Design the work table of a benchtop welding turntable.

It sits on a brass collector, 82 mm across, with a central pilot of 37.97 mm, 2 mm high, and four M6 threads on a 52 mm circle. The welding current passes through this joint. A 22 mm gas passage runs through the middle.

Users bolt work down with M10 bolts on any circle from 120 to 250 mm, or fit a chuck with three M10 screws on a 147 mm circle. They centre round work by eye. Nuts and 20 mm washers go underneath, where 16 mm are free.

Loads: 200 kg level, perhaps all on one bolt place, or 130 kg upright. Up to 340 mm across clears the frame. Spatter lands on it daily. Our lathe can't swing it. Yearly quantity: 600.

Three radial slots at 120 degrees cover every bolt circle and the chuck without separate holes. They are 11 mm wide for M10. Their bolt centres run from 52 to 141 mm radius. At 52 mm a 20 mm washer still clears the collector by 1 mm. A diameter of 320 mm leaves 13.5 mm of rim beyond the slots.

If 1.96 kN stands at a slot's outer end, 100 mm beyond the collector, the bending is 196 N m. Across the full 309 mm chord, 12 mm of steel sees 26 MPa; if only a third of it works, 79 MPa. S235 is enough.

Five V-grooves, from 100 to 300 mm in 50 mm steps, help centring. The M6 heads sit in counterbores below the face.

As the lathe is too small, the blank is laser-cut and then milled: faces, bore, slots and grooves. Nickel plating resists rust and still conducts.

The part in CadQuery (millimetres):

```python
"""Faceplate."""

from math import cos, radians, sin
import cadquery as cq

TABLE_D = 320
TABLE_T = 12
TABLE_BORE = 38
TABLE_PCD = 52
TABLE_EDGE = 0.8
TABLE_SLOT, SLOT_FROM, SLOT_TO = 11, 52, 141  # for M10 bolts; takes a chuck on a 147 mm circle
RINGS, RING_DEPTH = (100, 150, 200, 250, 300), 0.5
CLEAR = {2.5: 2.9, 3: 3.4, 4: 4.5, 5: 5.5, 6: 6.6, 8: 9, 10: 11}
COUNTERBORE = (11, 6.5)  # for M6 cap screws


def polar(radius, angle):
    return radius * cos(radians(angle)), radius * sin(radians(angle))


def circle_of(pcd, count, start=0):
    return [polar(pcd / 2, start + 360 * k / count) for k in range(count)]


def section(*points):
    """Half the section of a round piece, as (diameter, height)."""
    return cq.Workplane("XZ").polyline([(d / 2, z) for d, z in points]).close()


TABLE_HOLES = circle_of(TABLE_PCD, 4)
SLOT_ANGLES = (90, 210, 330)


def table_slots():
    return (
        cq.Workplane("XY")
        .polarArray((SLOT_FROM + SLOT_TO) / 2, SLOT_ANGLES[0], 360, len(SLOT_ANGLES))
        .slot2D(SLOT_TO - SLOT_FROM + TABLE_SLOT, TABLE_SLOT)
        .extrude(TABLE_T)
    )


def make_faceplate():
    rim, e = TABLE_D - 2 * TABLE_EDGE, TABLE_EDGE
    table = section(
        (TABLE_BORE + 2 * e, 0),
        (rim, 0),
        (TABLE_D, e),
        (TABLE_D, TABLE_T - e),
        (rim, TABLE_T),
        (TABLE_BORE + 1, TABLE_T),
        (TABLE_BORE, TABLE_T - 0.5),
        (TABLE_BORE, e),
    ).revolve(360, (0, 0, 0), (0, 1, 0))
    for d in RINGS:
        groove = section(
            (d - 2 * RING_DEPTH, TABLE_T),
            (d, TABLE_T - RING_DEPTH),
            (d + 2 * RING_DEPTH, TABLE_T),
        ).revolve(360, (0, 0, 0), (0, 1, 0))
        table = table.cut(groove)
    return (
        table.cut(table_slots())
        .copyWorkplane(cq.Workplane("XY", origin=(0, 0, TABLE_T)))
        .pushPoints(TABLE_HOLES)
        .cboreHole(CLEAR[6], *COUNTERBORE)
    )


result = make_faceplate()
```
